Four quadcopter arms meet under the main deck, and something has to hold their roots up against it from below. Design that piece; 3,000 a year.

Measure from the craft's centre, x to the nose. The arms run out at 53.5 degrees from the nose and tail, left and right. Through each pass two M3 screws, driven from below into nuts in the deck: one at 37 mm radius on the arm's axis, one at (±15.25, ±15.25). Their heads are 5.7 mm across.

The deck has other M3 screws at (±30, ±17.5), with the same heads, and a driver must still reach them with your piece in place. When a motor pulls, the arm's root levers downward with about 60 N near the inner screw. The craft lands on grass and grit, on these screw heads. Weight matters.

The load is a local push beside each inner screw, so a thin flat plate does the job: 1.5 mm phenolic laminate, routed to its outline. It spans 60 x 76 mm and joins all eight screws, so each arm is gripped over both of its own.

Four lobes run out along the arms to 43.5 mm from the centre, 4.9 mm past the outer screw holes. Between the arms at nose and tail the edge is drawn in. There it passes 5.8 mm from the inner screws' axes, enough to carry their heads fully. It also stays 5.6 mm from the axes of the deck's own screws, which leaves 2.7 mm beside their heads for access.

All eight screw holes are 3.2 mm, a clearance fit, because the threads are in the deck. A 12 mm hole opens the centre.

The part in build123d (millimetres):

```python
"""Clamp plate."""

from math import asin, atan2, cos, hypot, radians, sin
from build123d import *

ARM_ANGLE = 53.5
CLAMP_T = 1.5
M3_HOLE = 3.2
STACK = 30.5  # standard 30.5 x 30.5 M3 board pattern
ARM_SCREW_R = 37
CORNERS = [(1, -1), (-1, -1), (-1, 1), (1, 1)]  # front right, rear right, rear left, front left
STACK_HOLES = [(sx * STACK / 2, sy * STACK / 2) for sx, sy in CORNERS]
CLAMP_HOLE = 12


def belt(wheels):
    """The face inside a belt that runs anticlockwise round wheels (x, y, r); a negative r presses in from outside."""
    runs = []
    for (x0, y0, r0), (x1, y1, r1) in zip(wheels, wheels[1:] + wheels[:1]):
        way = atan2(y1 - y0, x1 - x0) - asin((r1 - r0) / hypot(x1 - x0, y1 - y0))
        runs.append(((x0 + r0 * sin(way), y0 - r0 * cos(way)), (x1 + r1 * sin(way), y1 - r1 * cos(way)), (cos(way), sin(way))))
    with BuildSketch(mode=Mode.PRIVATE) as sketch:
        with BuildLine():
            for (start, end, way), following in zip(runs, runs[1:] + runs[:1]):
                Line(start, end)
                TangentArc(end, following[0], tangent=way)
        make_face()
    return sketch.sketch


def both_sides(left):
    """The wheels of the left half, nose to tail, followed by those of the right half."""
    return left + [(x, -y, r) for x, y, r in reversed(left) if y]


def both_ends(front):
    """The wheels of the front left quarter, followed by those of the rear left one."""
    return front + [(-x, y, r) for x, y, r in reversed(front) if x]


def on_arm(along, across=0, corner=(1, 1)):
    """The place along an arm's axis and across it, toward the frame's y axis."""
    a = radians(ARM_ANGLE)
    return corner[0] * (along * cos(a) - across * sin(a)), corner[1] * (along * sin(a) + across * cos(a))


ARM_SCREWS = [on_arm(ARM_SCREW_R, 0, corner) for corner in CORNERS]
ARM_LOBE = [(*on_arm(39.5, -3.4), 4), (*on_arm(39.5, 3.4), 4)]
CLAMP_OUTLINE = both_sides(both_ends([(21, 0, -7), *ARM_LOBE, (0, 26, -6)]))  # between the arms at nose and tail

with BuildPart() as part:
    extrude(belt(CLAMP_OUTLINE), CLAMP_T)
    Hole(CLAMP_HOLE / 2)
    with Locations(ARM_SCREWS + STACK_HOLES):
        Hole(M3_HOLE / 2)

result = part.part
```
